Two side walls of a bottle conveyor stand 94 mm apart and need cross pieces that hold them at that distance and carry the plastic track on which the chain slides, 144 pieces a year. The track lies on top of the piece and may be screwed down through 9 mm of plastic by countersunk M5 × 16 screws 14 mm either side of the centre line; the returning chain passes 70 mm below the track's underside. Each piece carries about 100 N of chain and full bottles and is regularly wet with water and wine.

Flat bar does this with one saw cut: 40 × 6 mm, 94 mm long, in 304 because of the wine. The cut length sets the distance between the walls, so the piece is its own spacer while they are welded.

Strength is no issue. With 100 N spread over the span, the stress is 100 × 94 / 8 / (40 × 6² / 6) = 5 MPa. The 6 mm thickness is there for the thread, giving M5 seven turns. The screw reaches 7 mm below the track, so its tip stands 1 mm out underneath, far above the returning chain.

Every piece gets both threads, 28 mm apart, even where the track only rests. That keeps 144 pieces a year identical.

The model, in CadQuery:

```python
"""Upper tie."""

import cadquery as cq

SIDE_GAP = 94
TIE = (40, 6)
BED_SCREWS = 28


def make_tie():
    """The upper ties lie between the side plates and carry the bed."""
    return (
        cq.Workplane("XY")
        .box(TIE[0], SIDE_GAP, TIE[1], centered=(True, True, False))
        .faces(">Z")
        .workplane()
        .pushPoints([(0, -BED_SCREWS / 2), (0, BED_SCREWS / 2)])
        .hole(5)
    )


result = make_tie()
```
